- The insulating lever by which a slide outside a breaker moves the steel mechanism inside; it also has to keep arc gas from coming out of its slot.
- Datum: its pivot; angles from upright, r outward.
- Motion: 14.5 degrees toward OFF, 8 toward ON, 16.5 at reset.
- Slide: a window 14 wide and 9.6 high engages it at r 72.
- Cover: a round ceiling at r 50.85, with a slot 13 wide that opens from 26.6 degrees on the OFF side to 14.8 on the ON side.
- Two steel arms, 1.2 thick, at 11.2 to each side. Their heads are 21 wide, end at r 49.5 and have 2 mm holes at r 44.5.
- Two springs 8 across hang between the arms from a 4 mm pin at r 45.5.
- Forced load: 220 N at the slide.
- Yearly need: 4,000.

The hand's side must be insulated and the mechanism's side strong, so BMC is compression moulded over the two steel arms. The material flows through their 2 mm holes and locks them in. Two ribs, each 7 wide, enclose the heads down to r 42.7 and leave 11 between them for the springs.

The knob is 9 round in the 9.6 window and 12 wide. If all 220 N reach it, the stem's root at r 50.5 sees 220 x 21.5 over a section of 12 x 9.8, about 25 MPa.

A curved shield, r 48.5 to 50.5 and 27 wide, runs 0.35 under the ceiling. It reaches 36.5 degrees toward OFF and 30 toward ON, because the slot is longer on the OFF side. It so covers the slot from OFF to ON, by about half a millimetre at the tightest end. During the short reset stroke a narrow gap opens, which I accept as the contacts are then apart.

The model, in build123d:

```python
"""Toggle."""

from math import acos, asin, cos, degrees, radians, sin, tan
from build123d import *

T_THIN = 1.2
DRAFT = 0.5
PIN = 3
PIN_PLAY = 0.1
PIN_TIGHT = 0.03
PEG_TAPER = 3
CASE_FLOOR = 4
CASE_FILLET = CASE_FLOOR / 2
BAR_AT = (-10, 34)
BLOCKER_Y = (-13, -9.5)
BLOCKER_TOP = 10
BLOCKED_AT = 16  # shut contacts stop the handle this far above OFF, where its stem covers the padlock holes
TOGGLE_AT, TOGGLE_REACH, TOGGLE_KNOB, TOGGLE_W = (-1, 50), 72, 9, 12
SHIELD_R = (48.5, 50.5)
SHIELD_ARCS = (-30, 36.5)
SHIELD_W = 27
TOGGLE_ARM_X, TOGGLE_ARM_TOP, TOGGLE_ARM_Y, TOGGLE_HUB, TOGGLE_EYE = 11.2, 47.5, (-6.5, 6.5), 42.7, 4.5
ARM_HEAD, ARM_CROWN, ARM_KEYS = (10.5, 35, 40), 49.5, 7.5  # half the width of a toggle arm's head, and the two heights between which it widens
TOGGLE_RIBS, HOOK_RELIEF = (5.5, 12.5), (17, 6, 0.6)  # from y, to y; length, width and depth of the room for the springs' hooks
SPRING_PIN = (0.5, 45.5)
RESET_PIN = (22, 10.5)
ANCHOR_PIN = (4, 2 * TOGGLE_ARM_X + T_THIN)
KEY_HOLE = 2
UPRIGHT = 18


def swung(point, angle, about=(0, 0)):
    """A point of a piece that is turned by angle about its origin, which lies at about."""
    c, s = cos(radians(angle)), sin(radians(angle))
    return about[0] + point[0] * c - point[1] * s, about[1] + point[0] * s + point[1] * c


def less(a, b):
    return a[0] - b[0], a[1] - b[1]


def toggle_angle(handle):
    """How far the toggle leans toward OFF with the handle this far up."""
    return degrees(asin((UPRIGHT - handle) / TOGGLE_REACH))


CUT, KEEP = Mode.SUBTRACT, Mode.INTERSECT


def plan(z=0):
    """Sketch in x and y; extrudes toward +z."""
    return Plane.XY.offset(z)


def side(x=0):
    """Sketch in y and z; extrudes toward +x."""
    return Plane.YZ.offset(x)


def outline(corners, mode=Mode.ADD):
    """A polygon; a third number rounds that corner."""
    if sum(a[0] * b[1] - a[1] * b[0] for a, b in zip(corners, corners[1:] + corners[:1])) < 0:
        corners = corners[::-1]
    points, ends, edges = [Vector(c[0], c[1]) for c in corners], [], []
    for k, (corner, p) in enumerate(zip(corners, points)):
        radius = corner[2] if len(corner) > 2 else 0
        if not radius:
            ends.append((p, p))
            continue
        a, b = (points[k - 1] - p).normalized(), (points[(k + 1) % len(points)] - p).normalized()
        half = acos(a.dot(b)) / 2
        ends.append((p + a * radius / tan(half), p + b * radius / tan(half)))
        edges.append(Edge.make_three_point_arc(ends[-1][0], p + (a + b).normalized() * (radius / sin(half) - radius), ends[-1][1]))
    edges += [Edge.make_line(ends[k - 1][1], e[0]) for k, e in enumerate(ends) if (ends[k - 1][1] - e[0]).length > 1e-6]
    face = Face(Wire.combine(edges)[0])
    add(face if face.normal_at().Z > 0 else -face, mode=mode)


def rect(u0, u1, v0, v1, radius=0, mode=Mode.ADD):
    outline([(u0, v0, radius), (u1, v0, radius), (u1, v1, radius), (u0, v1, radius)], mode)


def band(width, v0, v1, radius=0, mode=Mode.ADD, at=(0,)):
    """Rectangles of one width, centred on each u in at."""
    for u in at:
        rect(u - width / 2, u + width / 2, v0, v1, radius, mode)


def discs(d, centres=((0, 0),), mode=Mode.ADD):
    with Locations(*centres):
        Circle(d / 2, mode=mode)


def make_toggle_arm():
    """Its branch reaches over the cradle's pin to the reset pin. Its heel comes down on the crossbar if a contact has welded,
    and either tears it open or keeps the handle too high for a padlock."""
    (y0, y1), (y, z), r, (head, neck, chin) = TOGGLE_ARM_Y, RESET_PIN, TOGGLE_EYE, ARM_HEAD
    heel, instep = (swung(less((BAR_AT[0] + u, BAR_AT[1] + BLOCKER_TOP), TOGGLE_AT), -toggle_angle(BLOCKED_AT)) for u in BLOCKER_Y)
    with BuildPart() as arm:
        with BuildSketch(side()):
            outline([(*heel, 0.6), (*instep, 2), (r, -r, 4), (r, z - r, 3), (11, z, 4), (y - r - 1, z, 2), (y - 2, z - r, 3), (y + r, z - r, 4), (y + r, z + r, 4),
                     (y1, 27, 5), (y1, neck, 5), (head, chin, 3), (head, TOGGLE_ARM_TOP, 0.6), (0, ARM_CROWN, 20), (-head, TOGGLE_ARM_TOP, 0.6),
                     (-head, chin, 3), (y0, neck, 5), (y0, 9, 5), (heel[0], heel[1] + r, 2)])
            discs(PIN + PIN_PLAY, mode=CUT)
            discs(ANCHOR_PIN[0] - PIN_TIGHT, [SPRING_PIN, RESET_PIN], CUT)
            discs(KEY_HOLE, [(u, TOGGLE_ARM_TOP - 1.5 * KEY_HOLE) for u in (-ARM_KEYS, ARM_KEYS)], CUT)
        extrude(amount=T_THIN / 2, both=True)
    return arm.part


(inner, outer), (y0, y1) = SHIELD_R, TOGGLE_RIBS
knob, stem = TOGGLE_KNOB / 2, TOGGLE_REACH + TOGGLE_KNOB / 2 - inner
with BuildPart() as toggle:
    with BuildSketch(side()):
        outline([(-knob - 0.4, inner + 1), (knob + 0.4, inner + 1), (knob, TOGGLE_REACH), (-knob, TOGGLE_REACH)])
        discs(TOGGLE_KNOB, [(0, TOGGLE_REACH)])
    extrude(amount=TOGGLE_W, both=True)
    with BuildSketch(plan(inner)):
        Rectangle(TOGGLE_W, 2 * TOGGLE_KNOB)
    extrude(amount=stem + 1, taper=DRAFT, mode=KEEP)
    with BuildSketch(side()):
        discs(2 * outer)
        discs(2 * inner, mode=CUT)
        outline([(0, 0), *[swung((0, 2 * outer), arc) for arc in SHIELD_ARCS]], KEEP)
    extrude(amount=SHIELD_W / 2, both=True)
    fillet([edge for edge in toggle.edges(Select.LAST) if abs(edge.length - (outer - inner)) < 0.01], CASE_FILLET)
    # The two steel arms are moulded into a pair of ribs under the shield; the main springs hang between the ribs
    with BuildSketch(plan(inner)):
        for way in (-1, 1):
            band(SHIELD_W - 0.4, way * y0, way * y1)
    extrude(amount=TOGGLE_HUB - inner, taper=2 * DRAFT)
    with BuildSketch(plan(inner + HOOK_RELIEF[2])):
        with Locations((0, SPRING_PIN[0])):
            RectangleRounded(*HOOK_RELIEF[:2], 1)
    extrude(amount=inner - outer, taper=-PEG_TAPER, mode=CUT)
    with GridLocations(2 * TOGGLE_ARM_X, 0, 2, 1):
        add(make_toggle_arm(), mode=CUT)

result = toggle.part
```
